Oil at 5 bar has to get from the pump in an engine's sump to a drilling in the crankcase, through one pipe in hot oil mist. Take the crank axis and the gearbox face as datum. The pump's socket is 66 mm to the right and 108 mm below the axis, and opens toward the gearbox at 203 mm; it is 14.25 mm wide and 12 mm deep. The crankcase socket, also 14.25 mm wide, opens downward 10 mm below the axis, 66 mm to the right and 44 mm from the face, and is 22 mm deep. Beside it a bearing cap reaches 58 mm out and 52 mm down, and counterweights of 76 mm radius turn from 55 mm onward. The yearly need is 60,000.

The two sockets face along the engine and downward, so one right-angle bend joins them. I use mild steel tube of 14 mm with a 1.5 mm wall, cut and bent cold. It runs level for 171 mm to the corner point, then rises 120 mm.

The bend radius is 28 mm, twice the diameter, which leaves long straight ends for the bender and the sockets. The upright leg passes the bearing cap with 1 mm to spare, so the bend has to be checked in a gauge.

Retaining compound fills the 0.125 mm gap all round in both sockets. Oil pressure pushes each end with 0.5 × 154 mm² = 77 N. Even the shorter joint has 528 mm² of bonded surface, or 0.15 MPa, so no flange or bracket is needed.

The part in FreeCAD (millimetres):

```python
"""Oil pipe."""

import math

import FreeCAD as App
import Part
from FreeCAD import Vector

RISER = (66, 44)
PIPE_WALL = 1.5
D, BEND = 14, 28  # diameter and bend radius
START, LOW, TOP = 215, -108, 12

start = Vector(RISER[0], START, LOW)
bend_start = Vector(RISER[0], RISER[1] + BEND, LOW)
bend_end = Vector(RISER[0], RISER[1], LOW + BEND)
top = Vector(RISER[0], RISER[1], TOP)

k = BEND * (1 - math.sqrt(0.5))
bend_mid = Vector(RISER[0], RISER[1] + k, LOW + k)

path = Part.Wire([
    Part.LineSegment(start, bend_start).toShape(),
    Part.Arc(bend_start, bend_mid, bend_end).toShape(),
    Part.LineSegment(bend_end, top).toShape(),
])


def sweep_circle(radius):
    profile = Part.Wire(Part.Circle(start, Vector(0, -1, 0), radius).toShape())
    return path.makePipeShell([profile], True, False, 1)


result = sweep_circle(D / 2).cut(sweep_circle(D / 2 - PIPE_WALL))
Part.show(result)
```
